- Moving contact of a meter's supply relay. Two of them share 80 A, so each carries 40 A and is pressed on with about 5 N.
- In a short circuit the pair sees 2.4 kA for half a cycle.
- It sits on a spring finger 7.5 mm wide: two copper leaves of 0.8 mm and a steel spring of 0.25 mm, with a common 2.6 mm hole. It has to hold these three together.
- Datum: the finger's face toward the fixed contact. When closed, the fixed contact's flat 6 mm face lies 1.2 mm in front of it.
- The finger tilts slightly as it swings, and opens a gap of 1.6 mm, in which a short arc burns.
- Behind the finger 3 mm is free. The second contact's centre is 8.4 mm away.
- Closed relay case, no vents.
- Quantity: 400,000 a year.

A contact that also clamps three thin layers is best made as a rivet. Cold heading forms it from wire with hardly any waste, which matters with silver. Silver keeps a low contact resistance, even when its surface tarnishes a little. Whether it resists welding at 2.4 kA is to be tested.

The head is 6 mm across. It fits the 7.5 mm finger, matches the fixed contact and stays 2.4 mm from its neighbour's head. It is 1.2 mm high at the centre, which fills the closed distance. The face is domed by 0.3 mm, so it meets the flat contact near its middle even when the finger tilts.

The 2.5 mm shank passes the 2.6 mm hole. Its grip is 2 x 0.8 + 0.25 = 1.85 mm, the thickness of the three layers. Behind them the end is upset to a tail 3.8 mm wide and 0.8 mm high, which holds the stack and keeps within the free 3 mm.

The model, in CadQuery:

```python
"""Moving tip."""

import math

import cadquery as cq

TIP_D = 6
TIP_T = 1.2
TIP_DOME = 0.3
TIP_SHANK = 2.5
TIP_TAIL = (3.8, 0.8)
BLADE_T = 0.8
PRESSER_T = 0.25
grip = 2 * BLADE_T + PRESSER_T
dome = TIP_DOME

r, tail = TIP_D / 2, TIP_TAIL[0] / 2
dome_r = (r**2 + dome**2) / (2 * dome)
dome_mid = (r / 2, TIP_T - dome_r + math.sqrt(dome_r**2 - (r / 2) ** 2))

contact = (
    cq.Workplane("XZ")
    .moveTo(0, TIP_T)
    .threePointArc(dome_mid, (r, TIP_T - dome))
    .lineTo(r, 0)
    .lineTo(TIP_SHANK / 2, 0)
    .lineTo(TIP_SHANK / 2, -grip)
    .lineTo(tail, -grip)
    .lineTo(tail, -grip - TIP_TAIL[1])
    .lineTo(0, -grip - TIP_TAIL[1])
    .close()
    .revolve(360, (0, 0, 0), (0, 1, 0))
)

result = contact
```
